This slide carries a moulder's horizontal cutter spindle and its motor up and down a fixed way. Datum: the spindle's axis, and the way's root plane.

- Way: upright 60° dovetail, 80 mm wide at its root, 18 mm high, with an 8 mm gib. It reaches up to 65 mm below the axis.
- Spindle barrel: Ø95 mm, square to the way, set ±10 mm lengthwise, then clamped. A stem 20 × 30 mm leaves it sideways, 117 mm behind the datum; its setting screw runs 84 mm to that side and 38 mm up.
- Height nut: Ø32 × 30 mm, axis 30 mm sideways and 67 mm behind. Its screw's end moves 92 mm within the slide.
- Motor: 31 kg, centred 480 mm behind, on a plate bolted to the right side on one slide and the left on the other.
- Knot: 600 N, 193 mm in front.
- Height lock, on the top spindle's slide: a jaw 12 mm thick reaches 9.5 mm into the left side, 22 mm behind the datum and 244 to 377 mm below the axis, and draws the slide forward.
- Cutter's hood, on the same slide: lies against the datum plane on three M8 screws, two 76 mm to the left (38 mm below the axis and 4 mm above it), one 48 mm to the right and 55 mm above.
- Chips, dust; 720 a year.

Motor and knot can tilt the slide the same way: 31 × 9.81 × 0.48 + 600 × 0.193 = 262 N m. A long dovetail takes that, so the foot reaches 380 mm below the spindle. At least 210 mm of way is engaged. The pressure grows toward both ends, so its lever is two thirds of that, and each half bears 262/0.14 = 1.9 kN.

Grey iron slides well and casts the sleeve, slide and lugs in one piece. Sand patterns suit 720 a year. Dovetail and bore are cut in one set-up, which keeps the spindle square to the way.

The sleeve is 192 mm long and holds the barrel over at least 175 mm. A 2 mm slit at its rear end, closed by one M12 bolt, clamps it. The side window is 40 × 30.1 mm, so the stem can travel ±10 mm but not turn.

Two cored pockets lighten the back, and the lower one gives the height screw's end its room. The 22 mm walls beside them take the motor plate's M12 bolts. Both sides are tapped, so one casting serves either motor position.

CAD program (CadQuery, mm):

```python
"""Spindle saddle. The same casting carries the top and the bottom spindle. A sling passes through its bore.

x (to the right) and z (up) run from the spindle's axis. y runs to the rear, and the way's root plane lies at y = 228.
"""

import math
import cadquery as cq

UP, DOWN, LEFT, RIGHT, FORE, AFT = (0, 0, 1), (0, 0, -1), (-1, 0, 0), (1, 0, 0), (0, -1, 0), (0, 1, 0)


class Screws:
    def __init__(self, kind, d, length, grip, way, places):
        self.kind, self.d, self.length, self.grip, self.way, self.places = kind, d, length, grip, way, places


CAP = "Cap screw"
HEX = "Hex bolt"
BUTTON = "Button screw"
SET = "Set screw"
PITCH = {3: 0.5, 4: 0.7, 5: 0.8, 6: 1, 8: 1.25, 10: 1.5, 12: 1.75, 16: 2, 20: 2.5}
CLEARANCE = {3: 3.4, 4: 4.5, 5: 5.5, 6: 6.6, 8: 9, 10: 11, 12: 13.5, 16: 17.5}
PLAY = 0.04  # of a running fit, off the shaft
DRAFT = 1.1
CAST_STOCK = 3
SMALL_FILLET = 3


def about(middle, size):
    return middle - size / 2, middle + size / 2


REAR_Y = 225
FENCE_Y = 205
AXIAL_RANGE = (-10, 10)
DOVETAIL = math.tan(math.radians(30))  # flanks at 60 degrees
GIB_T = 8
NIPPLE_THREAD, NIPPLE_DEPTH, GREASE_WAY = 6, 7, 4  # grease nipples DIN 71412 A
JACK_OFFSET, JACK_Y = 30, 295  # height screws of the top and bottom slides, from the spindle
ROOM_FILLET = 8
HOUSING_W = 124
SHAFT_OFFSET = 38
PINCH_OFFSET = 57
NUT_D = 32
NUT_SEAT_L = 40
NUT_SCREWS = Screws(CAP, 5, 12, 4, UP, [(x, y, 0) for x in (-20, 20) for y in (-20, 20)])
WAY_Y, WAY_ROOT, WAY_DEPTH, WAY_W = REAR_Y + 3, 80, 18, 150  # the fixed way's root plane, its width there and its height; the slide's width
JAW_Y = 250
LEVEL_LUG = -130  # place of the axial nut
BARREL_D = 95
LUG_T = 20
LUG_W = 30
LUG_CORNER = 3.2
AXIAL_SCREW_AT = (SHAFT_OFFSET, -84)
AXIAL_D = 12
WINDOW_FLOOR = 44
SHOULDER_Y = FENCE_Y + 10
SADDLE_FOOT, SADDLE_BACK_Y, SLEEVE_BACK_Y, SADDLE_WALL, SLIT = -380, 325, 420, 22, 2
SADDLE_POCKETS, SADDLE_POCKET_Y, WAY_RELIEF_Z = ((-345, -226), (-212, -80)), 266, (-106, -62)
JAW_GROOVE, JAW_GROOVE_TOP, PLATE_SEAT_TOP = (10, 14), -220, -140
SADDLE_NIPPLES = (((-WAY_W / 2, WAY_Y + WAY_DEPTH / 2, -190), RIGHT), ((JACK_OFFSET, SADDLE_BACK_Y, SADDLE_FOOT + 24), FORE))  # for the way and for the nut
WIPER_T = 3
WIPER_SCREWS = Screws(BUTTON, 5, 10, WIPER_T + 1.5, UP, [(x, WAY_Y + 10, SADDLE_FOOT) for x in (-66, 66)])
LEVEL_GIB_SCREWS = Screws(SET, 8, 35, 35, LEFT, [(WAY_ROOT / 2 + GIB_T + 2, WAY_Y + WAY_DEPTH / 2, z) for z in (-350, -250, -150)])
LEVEL_PINCH_BOLT, SPOT_FACE = Screws(HEX, 12, 45, 21, DOWN, [(-PINCH_OFFSET - 12, 385, -1)]), 28
SAW_D, SAW_OFF, SLIT_END_Y = 125, 100, 370  # the slitting saw, and where its middle runs
AXIAL_LUG_X = HOUSING_W / 2 + 4
AXIAL_LUG_Y = (385, 405)
MOTOR_PLATE_T = 20
HOOD_SCREWS = Screws(CAP, 8, 25, 10, AFT, [(x, WAY_Y, z) for x, z in ((-76, -38), (-76, 4), (48, 55))])


def outline(points):
    """A closed sketch through (u, v), or (u, v, radius) at a rounded corner."""
    sketch = cq.Sketch().polygon([p[:2] for p in points + points[:1]])
    for u, v, radius in (p for p in points if len(p) > 2):
        sketch = sketch.reset().vertices(cq.selectors.NearestToPointSelector((u, v, 0))).fillet(radius)
    return sketch.reset()


def rectangle(us, vs, radius=0):
    return [(u, v, radius) if radius else (u, v) for u, v in ((us[0], vs[0]), (us[1], vs[0]), (us[1], vs[1]), (us[0], vs[1]))]


def block(xs, ys, zs):
    return cq.Workplane("XY").box(xs[1] - xs[0], ys[1] - ys[0], zs[1] - zs[0], centered=False).translate((xs[0], ys[0], zs[0]))


def drafted(points, *ends):
    """A cast form: its outline in the parting plane, drawn with draft to each end."""
    halves = [cq.Workplane("YZ").placeSketch(outline(points)).extrude(end, taper=DRAFT) for end in ends]
    form = halves[0]
    for half in halves[1:]:
        form = form.union(half)
    return form


def cored(points, span, radius=ROOM_FILLET):
    """A room that a core leaves, rounded where it meets its end wall."""
    room = cq.Workplane("XZ", origin=(0, span[0], 0)).placeSketch(outline(points)).extrude(span[0] - span[1])
    return room.faces("<Y").edges().fillet(radius)


def inside_corner(solid, edge):
    """Whether two faces of a casting meet in a hollow at this edge."""
    middle = edge.positionAt(0.5)
    normals = [face.normalAt(middle) for face in edge.ancestors(solid, "Face").Faces()]
    first, last = normals[0], normals[-1]
    return first.dot(last) < 0.9 and solid.isInside(middle + (first - last) * 0.2)


def drill(d, places, way, span):
    way = cq.Vector(*way)
    return cq.Workplane("XY").newObject(
        [cq.Solid.makeCylinder(d / 2, span[1] - span[0], cq.Vector(*p) + way * span[0], way) for p in places]
    )


def tapped(screws, depth=None):
    return drill(screws.d, screws.places, screws.way, (0, depth or screws.length - screws.grip + 2 * PITCH[screws.d]))


def cleared(screws):
    return drill(CLEARANCE[screws.d], screws.places, screws.way, (-screws.grip, 0))


def tapped_for(screws, wall):
    """The holes of set screws, through a wall."""
    return drill(screws.d, screws.places, screws.way, (-wall, screws.d / 4))


def upright_dovetail(middle, left=0, right=0, depth=WAY_DEPTH):
    (x0, x1), flare = about(middle, WAY_ROOT), depth * DOVETAIL
    return [(x0 - left, WAY_Y), (x1 + right, WAY_Y), (x1 + right + flare, WAY_Y + depth), (x0 - left - flare, WAY_Y + depth)]


def motor_plate_bolts(side):
    return Screws(HEX, 12, 35, MOTOR_PLATE_T, (-side, 0, 0), [(side * WAY_W / 2, y, z) for y in (282, 310) for z in (-330, -180)])


def saddle_form():
    """As cast, without its cores. The mould parts through the spindle's axis."""
    half, front, (screw_z, screw_x) = WAY_W / 2 + CAST_STOCK, WAY_Y - CAST_STOCK - 1, map(abs, AXIAL_SCREW_AT)
    form = (
        drafted(rectangle((front, SLEEVE_BACK_Y), about(0, HOUSING_W)), *about(0, HOUSING_W))
        .edges("|Y")
        .edges("<X or >X")
        .fillet(25)
    )
    form = (
        form.union(drafted([(front, SADDLE_FOOT - CAST_STOCK - 1), (SADDLE_BACK_Y, SADDLE_FOOT - CAST_STOCK - 1), (SADDLE_BACK_Y, -32, 6), (WAY_Y + 22, -32, 10), (WAY_Y + 22, 68), (front, 68)], -half, half))
        .union(drafted(rectangle((front, WAY_Y + 22), (-60, 68)), -88))  # flange for the hood
        .union(drafted(rectangle((365, 405), (-30, 24), 6), -84))  # pinch lug
        .union(drafted(rectangle((AXIAL_LUG_Y[0] - 4, AXIAL_LUG_Y[1] + 4), (8, screw_z + 16), 4), screw_x + 14))  # lug of the axial screw
    )
    solid = form.solids().val()
    return (
        form.edges()
        .filter(lambda edge: edge.positionAt(0.5).x > -WAY_W / 2 and inside_corner(solid, edge))
        .fillet(SMALL_FILLET)
    )


def saddle_casting(form):
    for zs in SADDLE_POCKETS:
        form = form.cut(cored(rectangle(about(0, WAY_W - 2 * SADDLE_WALL), zs, 12), (SADDLE_POCKET_Y, SADDLE_BACK_Y + 10)))
    return form


def saddle_way():
    return upright_dovetail(0, PLAY, GIB_T + PLAY, WAY_DEPTH + 1)


def way_relief():
    """The dovetail cutter runs out here."""
    return rectangle((-56, 64), WAY_RELIEF_Z, 8)


def lug_window(middle):
    """Along and across a barrel: the axial nut's stem stops at its ends."""
    return about(middle, LUG_T + AXIAL_RANGE[1] - AXIAL_RANGE[0]), about(0, LUG_W + 0.1)


def saddle_window():
    return rectangle(*lug_window(SHOULDER_Y - LEVEL_LUG), LUG_CORNER)


half, xs, zs, lug_x = WAY_W / 2, about(0, 200), (SADDLE_FOOT - 10, 70), (AXIAL_LUG_X, 100)

saddle = (
    saddle_casting(saddle_form())
    .cut(block(xs, (WAY_Y - 10, WAY_Y), zs))
    .cut(block(xs, (WAY_Y, SADDLE_BACK_Y), (zs[0], SADDLE_FOOT)))
    .cut(block((xs[0], -half), (WAY_Y, SADDLE_BACK_Y), (SADDLE_FOOT, PLATE_SEAT_TOP)))
    .cut(block((half, xs[1]), (WAY_Y, SADDLE_BACK_Y), zs))
    .cut(block(lug_x, (AXIAL_LUG_Y[0] - 20, AXIAL_LUG_Y[0]), (0, zs[1])))
    .cut(block(lug_x, (AXIAL_LUG_Y[1], AXIAL_LUG_Y[1] + 20), (0, zs[1])))
)

# barrel bore and its slit
saddle = saddle.cut(
    cq.Workplane("XZ", origin=(0, WAY_Y, 0)).circle(BARREL_D / 2).extrude(WAY_Y - SLEEVE_BACK_Y)
).cut(
    cq.Workplane("XY", origin=(-SAW_OFF, (SLIT_END_Y + SLEEVE_BACK_Y) / 2, -SLIT / 2))
    .slot2D(SLEEVE_BACK_Y - SLIT_END_Y + SAW_D, SAW_D, 90)
    .extrude(SLIT)
)

# dovetail way and jaw groove
saddle = (
    saddle.cut(cq.Workplane("XZ", origin=(0, WAY_Y, 0)).placeSketch(outline(way_relief())).extrude(-(WAY_DEPTH + 1)))
    .cut(
        cq.Workplane("XY", origin=(0, 0, SADDLE_FOOT))
        .polyline(saddle_way())
        .close()
        .extrude(sum(WAY_RELIEF_Z) / 2 - SADDLE_FOOT)
    )
    .cut(
        cq.Workplane("YZ", origin=(-half, JAW_Y + JAW_GROOVE[1] / 2, (SADDLE_FOOT + JAW_GROOVE_TOP) / 2))
        .slot2D(JAW_GROOVE_TOP - SADDLE_FOOT + JAW_GROOVE[1], JAW_GROOVE[1], 90)
        .extrude(JAW_GROOVE[0])
    )
)

# window of the axial nut, axial screw and height nut
saddle = (
    saddle.cut(cq.Workplane("YZ", origin=(WINDOW_FLOOR, 0, 0)).placeSketch(outline(saddle_window())).extrude(half - WINDOW_FLOOR))
    .cut(drill(AXIAL_D + 2, [(-AXIAL_SCREW_AT[1], AXIAL_LUG_Y[0], AXIAL_SCREW_AT[0])], AFT, (0, AXIAL_LUG_Y[1] - AXIAL_LUG_Y[0])))
    .cut(drill(NUT_D, [(JACK_OFFSET, JACK_Y, SADDLE_FOOT)], UP, (0, NUT_SEAT_L)))
)

# screws
saddle = (
    saddle.cut(tapped(HOOD_SCREWS))
    .cut(tapped(WIPER_SCREWS))
    .cut(tapped(NUT_SCREWS).translate((JACK_OFFSET, JACK_Y, SADDLE_FOOT)))
)
for side in (-1, 1):
    saddle = saddle.cut(tapped(motor_plate_bolts(side), SADDLE_WALL + 2))
saddle = (
    saddle.cut(cleared(LEVEL_PINCH_BOLT))
    .cut(tapped(LEVEL_PINCH_BOLT, 30))
    .cut(drill(SPOT_FACE, LEVEL_PINCH_BOLT.places, UP, (LEVEL_PINCH_BOLT.grip, zs[1])))
    .cut(tapped_for(LEVEL_GIB_SCREWS, 30))
)

# a nipple's thread, and the passage behind it
for (nipple, way), depth in zip(SADDLE_NIPPLES, (34, 16)):
    saddle = saddle.cut(drill(NIPPLE_THREAD, [nipple], way, (0, NIPPLE_DEPTH))).cut(drill(GREASE_WAY, [nipple], way, (0, depth)))

result = saddle
```
